The connector box behind a robot's base needs a lid that carries the power socket and the controls for releasing brakes by hand. Places are from the lid's middle, x across and y up.

- Box: 150 x 116 mm, with four M4 standoffs at (±64.5, ±42). A foam gasket is stuck round the lid's inner edge.
- Circuit board behind: six switches, one for each axis's brake, at y = 44, spaced 18 mm about the middle, each pressed through a rubber boot that seals in an 11 mm hole and has a 16 mm collar. A lamp at (-36, 30) shines through a 3 mm light pipe.
- Power socket, place free: cut-out 82 x 35, four M4 screws at 103 x 32, 57 mm high over its open levers. It carries 400 V; its metal shell is earthed, and the lid gets its earth from that shell.
- Enabling button for the other hand, place free: M12 thread, 17 mm bezel, 15 mm deep. The board lies 23 mm behind the lid and is cut away at x above 6, y below 16.
- Plugging and unplugging must not bend it. IP54, indoors.
- 300 a year.

A flat plate does the job, since the box has the folds. I laser-cut it from 2 mm DC01 and paint it; every opening comes from the same cut, with no tooling.

The switches fix the top row: six 11 mm holes at y = 44. The socket needs 57 mm for its levers, which is half the lid, so it gets the lower half to itself, with its window centred at y = -31.5. The levers then end at y = -3 and the boots' collars begin at y = 36. The enabling button fits between them at (26, 14), in a 12.2 mm hole, and ends 10 mm short of the board's level. A thumb reaches it without touching the levers.

The socket's four screws stand at the ends of its window, and the lid's own four lie outside them, so the pull of a plug has a short way to the standoffs. All eight holes are 4.5 mm. The outline matches the box at 150 x 116 mm, with 4 mm corners.

Painted all over, the lid would have no sure earth, since paint parts it from the socket's shell and foam from the box. So I have a spot of 9 mm round each of the socket's four screw holes masked on the inner face before painting. The screws' nuts then bear on bare steel, and the bond from lid to earth is measured before the socket gets power.

The six boots look alike, and a plain lid wouldn't say which brake each one releases; a wrong press lets another part of the arm fall. So each axis's number is printed above its boot, in white on the black paint, 4 mm high, in the 6 mm between collar and edge. They run from 1 to 6, left to right. The board's designer is asked to wire the switches in that order, and each button is tried against its number with the arm slung before the robot is delivered.

CAD program (build123d, mm):

```python
"""Box lid."""

import math
from types import SimpleNamespace as Sizes
from build123d import *

CLEARANCE = {3: 3.4, 4: 4.5, 5: 5.5, 6: 6.6, 8: 9, 10: 11, 12: 13.5, 16: 18}


def polar(r, angle):
    return (r * math.cos(math.radians(angle)), r * math.sin(math.radians(angle)))


def corners(x, y):
    return [(x, y), (-x, y), (-x, -y), (x, -y)]


def up(z, x=0, y=0):
    return Plane((x, y, z), (1, 0, 0), (0, 0, 1))


def rounded_box(x0, x1, y0, y1, r):
    """The corner circles of a rounded rectangle."""
    return [(x1 - r, y0 + r, r), (x1 - r, y1 - r, r), (x0 + r, y1 - r, r), (x0 + r, y0 + r, r)]


BOX_W = 150
BOX_H = 116
SHEET = 2
LID_SCREWS = corners(64.5, 42)
POWER_SOCKET = Sizes(v=-31.5, flange=(113, 43, 4), body=(93, 43, 29), cut=(82, 35), screws=corners(51.5, 16), over_levers=57, pivot=(30, 18), handle=(58, 26))
BOARD_V = 28
BUTTONS = [(18 * (k - 2.5), 16) for k in range(6)]
BUTTON_HOLE = 11
ENABLE = Sizes(at=(26, 14), m=12, bezel=17, high=6, deep=15, nut=(14, 2))
LAMP_AT = (-36, 2)
LIGHT_PIPE_D = 3


def wrap(circles, inset=0):
    """A belt's way anticlockwise round (x, y, radius) circles: for each, where it arrives, the middle of its arc, where it leaves."""
    circles = [(Vector(x, y), r - inset) for x, y, r in circles]
    normals = []
    for (a, ra), (b, rb) in zip(circles, circles[1:] + circles[:1]):
        normals.append(math.degrees(math.atan2(b.Y - a.Y, b.X - a.X) - math.acos((ra - rb) / (b - a).length)))
    arcs = []
    for (centre, r), arrive, leave in zip(circles, normals[-1:] + normals[:-1], normals):
        sweep = (leave - arrive) % 360 - (360 if r < 0 else 0)
        arcs.append([centre + Vector(polar(r, arrive + sweep * k / 2)) for k in range(3)])
    return arcs


def hull(circles, inset=0):
    """The sketch that such a belt encloses."""
    arcs = wrap(circles, inset)
    edges = [edge for arc, following in zip(arcs, arcs[1:] + arcs[:1]) for edge in (Edge.make_three_point_arc(*arc), Edge.make_line(arc[2], following[0]))]
    return Face(Wire(edges))


def prism(circles, plane, depth, inset=0, mode=Mode.ADD):
    extrude(plane.location * hull(circles, inset), depth, dir=plane.z_dir, mode=mode)


LID_BUTTONS = [(x, y + BOARD_V) for x, y in BUTTONS]  # the axes' numbers, 1 to 6 toward +x, are printed above them on the outer face
SOCKET_SCREWS = [(x, y + POWER_SOCKET.v) for x, y in POWER_SOCKET.screws]  # round each, 9 mm of the inner face (z = 0) is masked from paint, for the earth
LID_CUTS = [(x, y, CLEARANCE[4]) for x, y in LID_SCREWS + SOCKET_SCREWS] + [(x, y, BUTTON_HOLE) for x, y in LID_BUTTONS]
LID_CUTS += [(*ENABLE.at, ENABLE.m + 0.2), (LAMP_AT[0], LAMP_AT[1] + BOARD_V, LIGHT_PIPE_D)]
LID_WINDOW = [(x, y + POWER_SOCKET.v, 2) for x, y in corners(POWER_SOCKET.cut[0] / 2 - 2, POWER_SOCKET.cut[1] / 2 - 2)]
LID_OUTLINE = rounded_box(-BOX_W / 2, BOX_W / 2, -BOX_H / 2, BOX_H / 2, 4)


def cut_out(cuts, plane=Plane.XY, thickness=SHEET):
    with BuildSketch(plane) as holes:
        for x, y, d in cuts:
            with Locations((x, y)):
                Circle(d / 2)
    extrude(holes.sketch, thickness, mode=Mode.SUBTRACT)


with BuildPart() as lid:
    prism(LID_OUTLINE, up(0), SHEET)
    prism(LID_WINDOW, up(0), SHEET, mode=Mode.SUBTRACT)
    cut_out(LID_CUTS)

result = lid.part
```
